A brush arm swings on an upright pin between two lugs of a C-shaped bracket. The bracket needs a stiffener on each of its two side edges. Datum: the pin's axis, at the underside of the lower lug.

The bracket is 44 mm wide, folded from 7.9 mm plate with a 20 mm outside bend radius. Its web's back is 40 mm from the axis, and it is 130 mm high. A beam supports the back only from 22 to 122 mm up.

The arm can push either lug with 12 kN square to the web, and 1.25 kN rests on the lower lug. When folded, the arm's 35 mm wide tube passes beside one stiffener, centred on the axis, from 39 to 111 mm up. Outdoor use, slurry. 120 a year.

The weak place is the web below the beam. Alone it would see 12 kN × 18 mm on 44 × 7.94²/6 = 462 mm³, or 470 MPa, more than even S355 stands. A rib on each edge turns the web into a channel, and the stress there falls to about 95 MPa.

Each rib is laser-cut from 6.35 mm S235 and welded on flat. It is about 20 mm wide along the web. Its inner edge stays 18 to 20 mm from the axis, so it clears the folded arm by at least 0.8 mm.

At the foot it widens into a toe that reaches the pin's axis and carries the lower lug. The arm leaves over 30 mm there, but only about 11 mm under the upper lug, so the top has no toe. The back corners follow the bracket's 20 mm bends, and the back edge stops 1 mm short of the web's back.

The model, in CadQuery:

```python
"""Pivot rib. One on each edge of the bracket's web, which they make a channel; its toe carries the lower lug.

It is drawn lying flat: x runs from the pin's axis toward the web, y up from the underside of the lower lug, and z through the plate.
"""

import cadquery as cq

T6 = 6.35
T8 = 7.94
BEND_R = {T8: 12}
SIDE_BEAM_OFF = 40
LUG_LOW = 488
LUG_TOP = 618
PIVOT_RIB_W = 19
PIVOT_RIB_TOE = 32


def outline(*points):
    """A face through (x, y, corner radius)."""
    corners = [(x, y) for x, y, _ in points]
    face = cq.Sketch().polygon(corners + corners[:1])
    for x, y, radius in points:
        face = face.reset().vertices(cq.selectors.NearestToPointSelector((x, y, 0))).fillet(radius)
    return face.reset()


back, high = SIDE_BEAM_OFF - 1, LUG_TOP - LUG_LOW

rib = outline(
    (back, 0, BEND_R[T8] + T8),
    (back, high, BEND_R[T8] + T8),
    (back - PIVOT_RIB_W - 2, high, 1),
    (back - PIVOT_RIB_W, PIVOT_RIB_TOE, 10),
    (0, T8, 1),
    (0, 0, 1),
)

result = cq.Workplane("XY").placeSketch(rib).extrude(T6)
```
